In a drone's motor controller, six transistors on each side, each 5 × 6 mm and 1 mm high, pass up to 11.5 W together, their own heat and that of six more beneath the board, to a flat metal heat sink held 1.7 mm above the board. The pad fills that gap on one side and insulates; from the board's centre (mm) the sink's flat lies from x = 9.5 to 18.75 and y = −25.5 to 25.5, and two rubber grommets 7 mm across stand in it at (15.25, ±15.25). With two in each aircraft, 4,000 are needed a year.

The gap over the transistors is 1.7 − 1.0 = 0.7 mm. A sheet 1 mm thick is squeezed by 30 % there, enough to wet both faces in spite of uneven solder heights. The material is a soft heat-conducting silicone of 6 W/mK, which insulates as well. Through six transistor tops of 30 mm² each, 11.5 W costs 11.5 × 0.0007 / (6 × 0.00018) = 7.5 K.

One strip, 48 mm long and 9.25 mm wide, covers the whole row, so nobody has to place six small pieces.

It must not ride up on the grommets, so two notches 7.7 mm wide are cut in from the outer edge, 0.35 mm clear on each side. A 1.9 mm bridge inside each notch keeps the pad in one piece.

Both ends are alike; turned half round, it fits the other side too. A steel-rule die cuts it, and its own tack holds it.

The model, in CadQuery:

```python
"""Gap pad."""

import cadquery as cq


def other_end(corners):
    return [(x, -y) for x, y in reversed(corners)]


STACK_PITCH = 30.5  # the standard square of flight stacks
GROMMET_D = 7
SINK_RAIL_W = 7
SINK_LAND_X = 9.5
GAP_PAD_L, GAP_PAD_T, GAP_PAD_NOTCH = 48, 1, GROMMET_D + 0.7  # squeezed to 0.7 on the transistors
RAIL_OUT = (STACK_PITCH + SINK_RAIL_W) / 2
GAP_PAD_END = [(RAIL_OUT, (STACK_PITCH - GAP_PAD_NOTCH) / 2), ((STACK_PITCH - GAP_PAD_NOTCH) / 2, (STACK_PITCH - GAP_PAD_NOTCH) / 2),
               ((STACK_PITCH - GAP_PAD_NOTCH) / 2, (STACK_PITCH + GAP_PAD_NOTCH) / 2), (RAIL_OUT, (STACK_PITCH + GAP_PAD_NOTCH) / 2),
               (RAIL_OUT, GAP_PAD_L / 2), (SINK_LAND_X, GAP_PAD_L / 2)]
GAP_PAD_OUTLINE = GAP_PAD_END + other_end(GAP_PAD_END)

result = (
    cq.Workplane("XY")
    .polyline(GAP_PAD_OUTLINE)
    .close()
    .extrude(GAP_PAD_T)
    # inner corners of the notches
    .edges("|Z")
    .edges("not (<X or >X)")
    .fillet(2)
    # outer corners
    .edges("|Z")
    .edges("<X or >X")
    .fillet(0.5)
)
```
